- The outer face of a box round a small gearmotor on a wooden toy. It keeps the motor in, and is what the builder holds while a gear is pressed on the shaft's far end with about 50 N.
- Datum: the output shaft, 5.4 mm across, which passes through this piece and turns.
- Two side plates, 2.5 mm thick and 22.8 mm apart inside, reach from 16 mm above the shaft to 50.5 mm below. Each has two tabs, 10 mm wide and 2.5 mm long, centred 1.5 mm above and 33.5 mm below the shaft.
- The gearmotor's face lies within 0.4 mm of this piece. A hook 5 mm wide and 3 mm high, 31.2 mm below the shaft, stands 1.6 mm out of that face. From it a strap 10 mm wide runs down to the motor's end.
- Another part locates the gearmotor.
- Hand assembly, no tools; 10,000 a year.

During pressing the gearbox bears flat on this plate with the builder's hand behind it, so 2.5 mm plywood is enough and the side joints see little of the 50 N. The laser cuts outline and openings together.

The plate is 33 mm wide and as tall as the sides, 66.5 mm. That leaves 2.6 mm of wood outside the four slots, whose crush ribs grip the tabs 0.26 mm tight.

The hook would hold the plate off the gearbox. A window 10.6 mm wide, open at the bottom and ending 28.6 mm below the shaft, clears the hook, is wide enough for the strap, and leaves 6 mm of wood beside each lower slot. Its inner corners are rounded 1 mm.

Something else locates the gearmotor, so the shaft hole is eased to 6.2 mm and never acts as a bearing.

The part in build123d (millimetres):

```python
"""Box front."""

from build123d import *

SHEET = 2.5  # basswood craft plywood; set to each batch's measured thickness
GRIP = 0.02
SLOT = SHEET - GRIP
RIB_H, RIB_W = 0.12, 0.6
TAB = 10
BOX_W, BOX_TOP, BOX_BOTTOM, BOX_R = 33, 16, -50.5, 2
BOX_INSIDE = 22.8
BOX_TABS = (1.5, -33.5)
SHAFT_HOLE = 6.2
STRAP_WINDOW_W, STRAP_WINDOW_TOP, STRAP_WINDOW_R = 10.6, -28.6, 1
ON_BASE = (Align.CENTER, Align.MIN)


def mortise(width, thickness=SLOT):
    """Corners of the slot for a tab of that width, along y, with a crush rib at each end."""
    side, end = thickness / 2, (width - GRIP) / 2
    half = [(-side, -end), (-RIB_W / 2, -end), (0, RIB_H - end), (RIB_W / 2, -end), (side, -end)]
    return *half, *[(-x, -y) for x, y in half]


def box_slots():
    """The four slots for the box's sides, about the output shaft."""
    with BuildSketch(mode=Mode.PRIVATE) as slots:
        with Locations(*[(0, y) for y in BOX_TABS]), GridLocations(BOX_INSIDE + SHEET, 0, 2, 1):
            Polygon(*mortise(TAB), align=None)
    return slots.sketch


with BuildPart() as front:
    with BuildSketch() as face:
        with Locations((0, BOX_BOTTOM)):
            Rectangle(BOX_W, BOX_TOP - BOX_BOTTOM, align=ON_BASE)
        fillet(face.vertices().group_by(Axis.Y)[-1], BOX_R)
        with Locations((0, BOX_BOTTOM)):
            Rectangle(STRAP_WINDOW_W, STRAP_WINDOW_TOP - BOX_BOTTOM, align=ON_BASE, mode=Mode.SUBTRACT)
        fillet(face.vertices().group_by(Axis.Y)[1], STRAP_WINDOW_R)
        add(box_slots(), mode=Mode.SUBTRACT)
        Circle(SHAFT_HOLE / 2, mode=Mode.SUBTRACT)
    extrude(amount=SHEET)

result = front.part
```
